Inside a watch's rotating tourbillon cage, a wheel on a small arbor drives the escape pinion three times as fast as itself. That pinion has 12 leaves of module 0.15, with a profile shift of +0.3, 3.6 mm away. The wheel is pressed on an arbor 0.51 across. Pillars, the balance's roller and the wall of the recess leave a free radius of 3.0 mm round its axis. Torque is under 0.01 N mm, and the mainspring has to carry the wheel round with the cage every minute, so weight counts. Make it for 20 watches a year; we have no hob below module 0.3.

Three times twelve gives 36 teeth. With a shift of -0.3 the centres come to 0.15 x 24 = 3.6, and the tip radius is 2.81, which leaves about 0.2 to the nearest neighbour.

The load is next to nothing, so the shape is ruled by weight. The wheel is 0.25 thick and opened between a hub of 0.7 radius and a rim that starts at 2.07, with four spokes 0.3 wide. That keeps 0.4 of rim under the teeth, and 0.45 of hub round the 0.5 bore for the press fit.

The outline, teeth and openings are laser-cut together from spring steel strip, because the module is too fine to hob. The wheel is then tumbled and blackened.

CAD program (FreeCAD, mm):

```python
"""Planet wheel."""

import FreeCAD as App
import Part
from FreeCAD import Vector
from math import acos, asin, cos, degrees, pi, radians, sin, tan


def polar(r, angle):
    return Vector(r * cos(radians(angle)), r * sin(radians(angle)), 0)


PRESSURE, BACKLASH = radians(20), 0.02
FINE = 0.15
PLANET = (36, -0.3, FINE)


def tip(gear):
    return gear[2] * (gear[0] / 2 + gear[1] + 1)


def root(gear):
    return gear[2] * (gear[0] / 2 + gear[1] - 1.25)


WHEEL_T = 0.25
WIRE = 0.5


def teeth(gear):
    """Involute teeth, the first one on +x."""
    count, shift, module = gear
    pitch = module * count / 2
    base = pitch * cos(PRESSURE)
    low, high = max(base, root(gear)), tip(gear)

    def flank(r, side, k):
        roll = acos(min(1, base / r))
        half = (module * (pi / 2 + 2 * shift * tan(PRESSURE)) - BACKLASH) / (2 * pitch) + tan(PRESSURE) - PRESSURE - tan(roll) + roll
        return polar(r, 360 * k / count + side * degrees(half))

    outline = []
    for k in range(count):
        outline += [
            Part.LineSegment(flank(root(gear), -1, k), flank(low, -1, k)),
            Part.Arc(flank(low, -1, k), flank((low + high) / 2, -1, k), flank(high, -1, k)),
            Part.LineSegment(flank(high, -1, k), flank(high, 1, k)),
            Part.Arc(flank(high, 1, k), flank((low + high) / 2, 1, k), flank(low, 1, k)),
            Part.LineSegment(flank(low, 1, k), flank(root(gear), 1, k)),
            Part.LineSegment(flank(root(gear), 1, k), flank(root(gear), -1, (k + 1) % count)),
        ]
    return Part.Face(Part.Wire([e.toShape() for e in outline]))


def crossings(hub, rim, spokes, width):
    """Opens a wheel between hub and rim."""
    windows = []
    i, o = (degrees(asin(width / 2 / r)) for r in (hub, rim))
    for k in range(spokes):
        a, b = 360 * k / spokes, 360 * (k + 1) / spokes
        outline = [
            Part.LineSegment(polar(hub, a + i), polar(rim, a + o)),
            Part.Arc(polar(rim, a + o), polar(rim, (a + b) / 2), polar(rim, b - o)),
            Part.LineSegment(polar(rim, b - o), polar(hub, b - i)),
            Part.Arc(polar(hub, b - i), polar(hub, (a + b) / 2), polar(hub, a + i)),
        ]
        windows.append(Part.Face(Part.Wire([e.toShape() for e in outline])))
    return windows


gear = PLANET
t = WHEEL_T
bore = WIRE
spokes = 4

result = teeth(gear).extrude(Vector(0, 0, t))
result = result.cut(Part.makeCylinder(bore / 2, t))
for window in crossings(bore / 2 + 0.45, root(gear) - 0.4, spokes, 0.3):
    result = result.cut(window.extrude(Vector(0, 0, t)))

Part.show(result)
```
